At each stern corner of an underwater vehicle's base we want a short peg, round which a lashing line is hitched by hand. The line pulls with up to 30 N, from any side and at any height on the peg. The peg stands on a flat HDPE plate 15 mm thick, with its axis 20 mm from the inner face of the vehicle's side wall, and there is free room forward of it. It must not chafe the line or rust in sea water. The need is 200 a year, and one person should be able to replace it from above.

For 30 N a plastic peg is enough, and HDPE neither rusts nor cuts a line. I mill it from a block in one piece: a round post, 14 mm across and 32 mm high, on a foot of 28 × 16 mm. The top edge is rounded by 3 mm.

At the full height the line pulls 21 mm above the foot: 30 × 21 = 630 N mm, which gives 2.3 MPa in the post. One M4 screw from above holds the foot, 13 mm forward of the post's axis, where its head clears the post by 2 mm. The worst pull is forward, since the foot then tips over its front edge, 7 mm from the screw: 30 × 32 / 7 = 137 N. The foot is 11 mm thick, so a 25 mm screw still has 14 mm in the plate. A hard sideways pull can turn the foot round its single screw, which I accept for a lashing line.

The model, in OpenSCAD:

```openscad
// Corner post.

$fn = 96;

CLEAR_4 = 4.5;  // M4, ISO 273 medium
PLATE_ROUND = 3;
POST_D = 14;
POST_H = 32;
POST_FOOT = [28, 16, 11];
POST_SCREW = 13;
eps = 0.01;

// Round hole from z = 0 down to depth, and up by above.
module bore(d, depth, above = 0.5) {
    translate([0, 0, -depth])
        cylinder(d = d, h = depth + above);
}

module post_foot() {
    r = POST_D / 2 - 1;
    translate([-POST_FOOT[1] / 2 + r, -POST_FOOT[1] / 2 + r])
        offset(r = r)
            square([POST_FOOT[0] - 2 * r, POST_FOOT[1] - 2 * r]);
}

// Round post with a rounded top edge.
module column() {
    rotate_extrude()
        hull() {
            square([POST_D / 2, POST_H - PLATE_ROUND]);
            square([POST_D / 2 - PLATE_ROUND, POST_H]);
            translate([POST_D / 2 - PLATE_ROUND, POST_H - PLATE_ROUND])
                circle(r = PLATE_ROUND);
        }
}

difference() {
    union() {
        linear_extrude(POST_FOOT[2])
            post_foot();
        column();
    }
    translate([POST_SCREW, 0, POST_FOOT[2]])
        bore(CLEAR_4, POST_FOOT[2] + eps);
}
```
